- A plate for the maker's name on the column of a lab robot arm.
- It sits on a painted cylinder 112 mm across that turns with the arm.
- Free surface: 146 mm high, and the whole half of the cylinder that faces away from the arm. The plate is centred on that half, with its middle 77 mm above the cylinder's lower edge.
- No holes may be made in the cylinder: its wall is 4 mm, and the inside is sealed to IP54.
- People brush past it, so no edge may catch a sleeve. It is wiped with lab cleaners.
- It bears no load but its own weight.
- 500 a year.

With no holes allowed, the plate is held by adhesive film, and a film lets go slowly if the plate keeps trying to flatten. So the plate is rolled to the cylinder before it is bonded: its inner radius is 56.05 mm, which leaves 0.05 mm for the film on a 56 mm radius.

Sheet of 5052-H32, 0.5 mm thick, is cut and rolled. 5052 takes the bend without cracking, and black anodising stands up to wiping. The edge stands only 0.55 mm off the paint, but even at that height a sharp edge or a square corner can catch a sleeve or scratch a hand. So the four corners are rounded to a radius of 4 mm, and the outer edges to 0.2 mm.

It is 50 mm high and 44 mm wide along the curve. That covers 45° of the cylinder, so the whole plate can be read from one spot.

The model, in FreeCAD:

```python
"""Name plate. The origin is on the cylinder's axis, level with the plate's middle; x points out through the plate, z up."""

import math
import FreeCAD as App
import Part
from FreeCAD import Vector

LARGE_D = 112
PLATE_W, PLATE_H, PLATE_T = 44, 50, 0.5
PLATE_CORNER, PLATE_EDGE = 4, 0.2  # radii of the corners and the outer edges, so that no sleeve catches


def polar(radius, angle):
    return radius * math.cos(math.radians(angle)), radius * math.sin(math.radians(angle))


r = LARGE_D / 2 + 0.05
half = math.degrees(PLATE_W / 2 / r)
inner = [Vector(*polar(r, angle), -PLATE_H / 2) for angle in (-half, 0, half)]
outer = [Vector(*polar(r + PLATE_T, angle), -PLATE_H / 2) for angle in (-half, 0, half)]
profile = Part.Wire([
    Part.LineSegment(inner[0], outer[0]).toShape(),
    Part.Arc(*outer).toShape(),
    Part.LineSegment(outer[2], inner[2]).toShape(),
    Part.Arc(*reversed(inner)).toShape(),
])
part = Part.Face(profile).extrude(Vector(0, 0, PLATE_H))
part = part.makeFillet(PLATE_CORNER, sorted(part.Edges, key=lambda e: e.Length)[:4])  # the shortest edges run through the sheet at its corners
part = part.makeFillet(PLATE_EDGE, max(part.Faces, key=lambda f: f.Area).Edges)  # the largest face is the outer one

result = part
Part.show(result)
```
